A hand tube bender pushes this block into the tube, which wraps round it. Datum: axis of the push rod.

- Tube: EN 1057 soft copper, 22 × 1 mm, its axis level with the rod's. Centreline radius 85 mm at most; it wraps up to 52° each side of the middle and must stay round.
- Push rod: 12 mm square steel, enters from behind and pushes with 3 kN. A 2.5 mm sprung ball stands 0.8 mm out of its underside, 10 mm from the end, to hold the former; it must pull off by hand.
- Shoes behind the tube overlap it by 5.3 mm and must not touch the former.
- A crossbar passes 15.5 mm below the axis.
- The size must be easy to mark and read.
- Bare hands, damp sites; 4,000 a year.

To stay round, the tube needs a close groove: 22.3 mm wide on a floor radius of 65.5 mm, which puts the centreline at 76.5 mm. The groove is 15.5 mm deep, as deep as the shoes allow with 1.2 mm to spare, and its sides flare 5° to let the tube in and out. The segment supports about 64° each side at the floor.

Die-cast A380 gives this curve without machining. The block is 26.6 mm thick and clears the crossbar by 2.2 mm. Cells cored from the back leave most walls at about 4 mm, so these set evenly. Above and below the rod's socket and the pocket beyond it the metal is 7 to 8 mm thick; it sets last and may hold pores.

The socket is cast to size, 18 mm deep and 12.05 mm square at its floor, with draft toward the mouth and reliefs for the rod's edges. Its floor takes the thrust on the rim round a deeper cored pocket: 3,000/54 = 56 MPa. A hole in the lower wall catches the ball, and a flared mouth leads it in. A round field on top takes the size mark.

The part in build123d (millimetres):

```python
"""Former."""

from functools import cache
from math import radians, tan
from build123d import *

TUBE = 22
GROOVE_PLAY = 0.3
CATCH_AT = 10
CATCH_BALL = 2.5
CATCH_PROUD = 0.8
GROOVE_FLOOR_R, GROOVE_FLARE = 65.5, 5
FORMER_R = 81
FORMER_DEPTH = 52
FORMER_THICK = 26.6
FORMER_CROWN, FORMER_DRAFT, FORMER_TIP_R, FORMER_WALL = 14.5, 0.8, 1.5, 4
RIDGES_APART, RIDGE_WIDTH, RIDGE_HIGH, MARK_D, MARK_DEPTH = 26, 1, 0.4, 18, 0.6
SOCKET, SOCKET_DEPTH, SOCKET_DRAFT, SOCKET_RELIEF = 12.05, 18, 0.55, 1  # cast to size; the push rod bears on its floor
MIDDLE_CELL, FORMER_CELLS = (9.6, 11.6), [(9.2, 29), (32.5, 51)]  # cored from the back


def slope(angle):
    return tan(radians(angle))


@cache
def former_outside():
    """Its origin is the mouth of the socket."""
    centre, half, groove = FORMER_R - FORMER_DEPTH, FORMER_THICK / 2, (TUBE + GROOVE_PLAY) / 2
    crowned = [(y, half - abs(y + FORMER_CROWN) * slope(FORMER_DRAFT)) for y in (0, -FORMER_CROWN, -FORMER_DEPTH - 1)]
    with BuildPart() as former:
        for x, rise, reach in (0, 0, FORMER_R), *((side * RIDGES_APART / 2, RIDGE_HIGH, RIDGE_WIDTH / 2) for side in (-1, 1)):
            with BuildSketch(Plane.YZ.offset(x)):
                Polygon([(y, z + rise) for y, z in crowned] + [(y, -z) for y, z in reversed(crowned)], align=None)
            extrude(amount=reach, both=True)
        with BuildSketch(Plane.XZ.offset(-centre)):
            Rectangle(FORMER_R, 2 * FORMER_THICK, align=(Align.MIN, Align.CENTER))
            with BuildLine():
                arc = CenterArc((GROOVE_FLOOR_R + groove, 0), groove, 90 + GROOVE_FLARE, 180 - 2 * GROOVE_FLARE)
                Polyline(arc @ 1, arc @ 1 + (arc % 1) * 8, arc @ 0 - (arc % 0) * 8, arc @ 0)
            make_face(mode=Mode.SUBTRACT)
        revolve(axis=Axis((0, centre, 0), (0, 0, 1)), mode=Mode.INTERSECT)
        fillet(former.edges().filter_by(Axis.Z).group_by(lambda e: round(abs(e.center().X)))[-1], FORMER_TIP_R)
    return former.part


def former_mark(length=2):
    """The round field for the size mark."""
    with BuildPart() as mark:
        with BuildSketch(Plane.XY.offset(FORMER_THICK / 2 - MARK_DEPTH)), Locations((0, -FORMER_CROWN)):
            Circle(MARK_D / 2)
        extrude(amount=length, taper=-10)
    return mark.part


def former_cells():
    with BuildPart() as cells:
        with BuildSketch(Plane.XZ):
            for inner, outer in FORMER_CELLS:
                with GridLocations(inner + outer, 0, 2, 1):
                    RectangleRounded(outer - inner, FORMER_THICK - 2 * FORMER_WALL + 1, 3)
        extrude(amount=FORMER_DEPTH - 12, taper=2)
        with Locations((0, FORMER_R - FORMER_DEPTH)):
            Torus(GROOVE_FLOOR_R + TUBE / 2, TUBE / 2 + FORMER_WALL, mode=Mode.SUBTRACT)
            Cylinder(GROOVE_FLOOR_R + TUBE / 2, FORMER_THICK, mode=Mode.INTERSECT)
        fillet([e for e in cells.faces().filter_by(GeomType.TORUS).edges() if e.center().Y < -0.1], 1)
        with BuildSketch(Plane.XZ):
            RectangleRounded(*MIDDLE_CELL, 1.5)
        extrude(amount=FORMER_DEPTH - FORMER_R + GROOVE_FLOOR_R - FORMER_WALL - 1, taper=1.6)
        fillet(cells.edges(Select.LAST).group_by(Axis.Y)[0], 0.8)
        for depth in SOCKET_DEPTH, 0:  # the socket, with reliefs for the push rod's edges
            size = SOCKET + 2 * (SOCKET_DEPTH - depth) * slope(SOCKET_DRAFT)
            with BuildSketch(Plane.XZ.offset(depth)):
                Rectangle(size, size)
                with GridLocations(size, SOCKET - 2 * SOCKET_RELIEF, 2, 2):
                    Circle(SOCKET_RELIEF + (size - SOCKET) / 2)
        loft(ruled=True)
        with BuildSketch(Plane.XZ):  # the ball's lead-in
            RectangleRounded(SOCKET + 2 * CATCH_PROUD, SOCKET + 2 * CATCH_PROUD, 1.5)
        extrude(amount=2, taper=30)
    return cells.part


with BuildPart() as former:
    add(former_outside())
    add([former_mark(), former_cells()], mode=Mode.SUBTRACT)
    with BuildSketch(), Locations((0, CATCH_AT - SOCKET_DEPTH)):
        Circle(CATCH_BALL / 2)
    extrude(amount=-FORMER_THICK, mode=Mode.SUBTRACT)

result = former.part
```
